- Sits on a motor shaft and links it to a rotor, an encoder ring and a lock pin. Datum: outer face of the shaft's bearings; distances run outward.
- Shaft: 48 k5 with an 8 × 7 × 32 key. A lock nut, 65 across and 10 wide, presses at 60 and needs room 77 across for its socket. The bearing's inner ring may be pressed up to 60 diameter.
- Rotor: bore 98, from 34 to 68, glued. The stator's iron ends at 66; the magnets must not snatch the rotor sideways as it goes in.
- Encoder ring: 15 degree taper, 83.75 diameter at its underside, at 82; six M3 on 90.
- Lock pin: 8 diameter, radial, centred at 18. Its tip is at radius 63 when in, 71 when out. It locks every 30 degrees, counted from where the shaft's key is in line with the pin.
- Surrounding bore 152. In it, the bearing sleeve's six M5 cap screws, evenly on 138 with one in line with the pin, must stay in reach of a 4 mm key.
- 22 N m peak from the motor, 36 N m on the pin.
- 12 a year.

Everything that turns here has to share one centre, so I make it one piece. C45 grows with the steel shaft, which keeps the bearing preload steady. It is turned, and the taper is ground with the bore so that the encoder ring runs true.

The bore is held to -0.005/+0.002 and never sits loose on the shaft. The nose, 60 across, presses only the inner ring. A cup at the outer end takes the nut and its socket.

The rotor's seat is 47 long. It guides the rotor for about 14 mm before the magnets reach the iron.

The lock disc is 141 across, 0.5 short of the withdrawn pin, and 10 thick. Its twelve notches are 8.2 wide. The pin enters 7.5 mm, and 36 N m at 67 mm radius puts 540 N on it, 11 MPa in shear.

The part in CadQuery (millimetres):

```python
"""Pitch hub. Its nose meets the bearings' outer face, the brief's datum, at z = 42."""

import math
import cadquery as cq

EDGE = 0.5  # lead-in and edge break
BOND = 0.06
KEY_B = 8
KEY_T2 = 3.3
STOW_X = 263

# motor
BORE = 98
ENDS = 7.5  # height of the end windings
SEAT = 48  # hub on shaft
NUT_ROOM = 77  # room for the lock nut's socket
RING = 100  # encoder ring, outside

STACK = 30
MAGNET_OVER = 2
WINDING_GAP = 1.5
PLATE_T = 5

# z runs from the first bearing's face, away from the load
BEARING_W, SPACER = 16, 10  # 7010 pair
ABUT = 59  # shoulder of the inner ring
STACK_Z = 78
bearings_end = 2 * BEARING_W + SPACER
plate_z = STACK_Z + STACK + ENDS + WINDING_GAP
deck_z = plate_z + PLATE_T
ring_z = deck_z + 2
nut_z = ring_z - 22

PITCH_ZERO = 203
COLLAR_T = 4
STOW_DISC_D, STOW_DISC_T, STOW_NOTCH_W, STOW_NOTCH_R, STOW_NOTCHES = 141, 10, 8.2, 62, 12  # a key reaches the sleeve's screws through the notches
ENCODER_SECTION = 10
ENCODER_SCREWS = 6
SCREW_D, SCREW_PITCH, SCREW_DEPTH = 3, 0.5, 7
TAPER, TAPER_L, TAPER_H, TAPER_GAP = 15, 7, 5, 1  # the ring's screws draw it down its taper until it runs true within 0.002


def taper_d(height):
    """The encoder ring's seat, this far above the ring's underside."""
    return round(RING - 2 * ENCODER_SECTION + 2 * (TAPER_L - height) * math.tan(math.radians(TAPER)), 3)


# The steel hub presses the inner rings and carries the encoder ring.
# Its long seat guides the rotor before the magnets reach the stator.
rotor_z = STACK_Z - MAGNET_OVER
shoulder, top = ring_z - TAPER_GAP, ring_z + TAPER_H
disc_z = STOW_X - PITCH_ZERO - STOW_DISC_T / 2
disc_top = disc_z + STOW_DISC_T

# radii
bore = SEAT / 2
nose = (ABUT + 1) / 2
disc = STOW_DISC_D / 2
collar = (BORE + 6) / 2
seat = (BORE - BOND) / 2
cup = NUT_ROOM / 2

hub = (
    cq.Workplane("XZ")
    .polyline([
        (bore, bearings_end + 1), (bore + 1, bearings_end),
        (nose - EDGE, bearings_end), (nose, bearings_end + EDGE),
        (nose, disc_z),
        (disc - EDGE, disc_z), (disc, disc_z + EDGE),
        (disc, disc_top - EDGE), (disc - EDGE, disc_top),
        (collar, disc_top),
        (collar, rotor_z - EDGE), (collar - EDGE, rotor_z),
        (seat, rotor_z),
        (seat, shoulder - 1), (seat - 1, shoulder),
        (taper_d(-TAPER_GAP) / 2, shoulder),
        (taper_d(TAPER_H) / 2, top),
        (cup + EDGE, top), (cup, top - EDGE),
        (cup, nut_z),
        (bore + EDGE, nut_z), (bore, nut_z - EDGE),
    ])
    .close()
    .revolve(360, (0, 0), (0, 1))
)

# keyway, DIN 6885
keyway = (
    cq.Workplane("XY", origin=(0, 0, bearings_end))
    .rect(bore + KEY_T2, KEY_B, centered=(False, True))
    .extrude(nut_z - bearings_end)
)

# encoder ring's tapped holes
core = SCREW_D - SCREW_PITCH
drilled = SCREW_DEPTH + 3 * SCREW_PITCH
screw_hole = (
    cq.Workplane("XZ")
    .polyline([
        (0, 0), (SCREW_D / 2, 0), (SCREW_D / 2, -SCREW_DEPTH),
        (core / 2, -SCREW_DEPTH), (core / 2, -drilled), (0, -drilled - 0.3 * core),
    ])
    .close()
    .revolve(360, (0, 0), (0, 1))
    .val()
)
encoder_screws = (
    cq.Workplane("XY", origin=(0, 0, shoulder))
    .polarArray((RING - ENCODER_SECTION) / 2, 30, 360, ENCODER_SCREWS)
    .eachpoint(lambda loc: screw_hole.moved(loc), True, combine=False)
)

notches = (
    cq.Workplane("XY", origin=(0, 0, disc_z))
    .polarArray(STOW_DISC_D / 2, 0, 360, STOW_NOTCHES)
    .slot2D(STOW_DISC_D - 2 * STOW_NOTCH_R + STOW_NOTCH_W, STOW_NOTCH_W)
    .extrude(STOW_DISC_T)
)

result = hub.cut(keyway).cut(encoder_screws).cut(notches)
```
